This bracket holds a 25 mm freight tube out from the flat side plate of a helicopter's frame. Taking the tube's axis as datum, the plate's outer face is 121 mm inboard; it has two 5.5 mm holes, 12 and 34 mm above the axis, and is flat down to 44 mm below it. A driver must pass straight down, 105 mm inboard of the axis, to an M6 socket screw underneath. With all the freight at the tube's end, the bracket carries 770 N downward. The tube slides in endwise and must then stay put. We need 600 a year for outdoor use.

The load stands 121 mm off the wall, so the bracket has to resist 770 × 0.121 = 93 N m. A leg runs down the plate to 43 mm below the axis and bears there, while two M5 screws hold the top. The toe is rounded by 3 mm, so its last contact lies 40 mm below the axis; turning about that, the upper screw pulls with about 840 N. Without the leg the screws, only 22 mm apart, would have to take the moment almost alone.

It is milled from both sides in 6061-T6, 16 mm wide. A 22 mm slot lightens the arm and leaves an upper chord of about 7 mm and a lower one of at least 4.5 mm.

The tube sits in a closed 25.1 mm ring, 33 mm outside, and an M5 set screw from below locks it. A 7 mm hole beside the wall lets the driver through.

CAD program (CadQuery, mm):

```python
"""Rail hanger."""

import math
import cadquery as cq

PITCH = {5: 0.8}
TUBE = 25
SHOE_Y = 122
FRAME_HALF = 106
RAIL_Y = 227
RAIL_Z = 384
HANGER_WIDE = 16
HANGER_SCREWS = (396, 418)
HANGER_RING = 33
HANGER_HEEL, HANGER_LEG = 341, 10  # height of the leg's lower end, from the ground like RAIL_Z, and the leg's thickness


def hull(*discs):
    """The outline of a band drawn anticlockwise round discs (y, z, diameter); it passes behind a disc of negative diameter."""
    leave = []
    for (u, v, d), (p, q, e) in zip(discs, discs[1:] + discs[:1]):
        turn = math.acos((d - e) / 2 / math.hypot(p - u, q - v))
        leave.append(math.degrees(math.atan2(q - v, p - u) - turn))
    outline = cq.Workplane("YZ")
    for k, (u, v, d) in enumerate(discs):
        wrap = (leave[k] - leave[k - 1]) % 360 - 360 * (d < 0)
        angles = [math.radians(leave[k - 1] + wrap * t) for t in (0, 0.5, 1)]
        start, middle, end = [(u + d / 2 * math.cos(a), v + d / 2 * math.sin(a)) for a in angles]
        outline = outline.lineTo(*start) if k else outline.moveTo(*start)
        outline = outline.threePointArc(middle, end)
    return outline.close()


def make_rail_hanger():
    """About the rail's axis; the frame lies toward -y."""
    wall, heel, (low, high) = FRAME_HALF - RAIL_Y, HANGER_HEEL + 3 - RAIL_Z, (z - RAIL_Z for z in HANGER_SCREWS)

    hanger = hull(
        (0, 0, HANGER_RING),
        (wall + 3, high + 4, 6),
        (wall + 3, heel, 6),
        (wall + HANGER_LEG - 3, heel, 6),
        (wall + HANGER_LEG + 7, -5, -14),
    ).extrude(HANGER_WIDE / 2, both=True)
    window = hull((-30, 4.5, 22), (wall + 32, 16, 22)).extrude(HANGER_WIDE / 2, both=True)
    bore = cq.Workplane("YZ").circle((TUBE + 0.1) / 2).extrude(HANGER_WIDE / 2, both=True)
    hanger = hanger.cut(window).cut(bore)

    # Blind tapped holes, with the drill's run under the thread.
    screws = cq.Workplane("XZ", origin=(0, wall, 0)).pushPoints([(0, low), (0, high)])
    hanger = hanger.cut(screws.circle(5 / 2).extrude(-9.5))
    hanger = hanger.cut(screws.circle(round(5 - PITCH[5], 1) / 2).extrude(-(9.5 + 2 * PITCH[5])))

    # lets a driver down to the M6 screw underneath
    driver = cq.Workplane("XY", origin=(0, SHOE_Y - RAIL_Y, -HANGER_RING)).circle(7 / 2).extrude(3 * HANGER_RING)
    rail_screw = cq.Workplane("XY", origin=(0, 0, -HANGER_RING / 2)).circle(5 / 2).extrude(6)
    return hanger.cut(driver).cut(rail_screw)


result = make_rail_hanger()
```
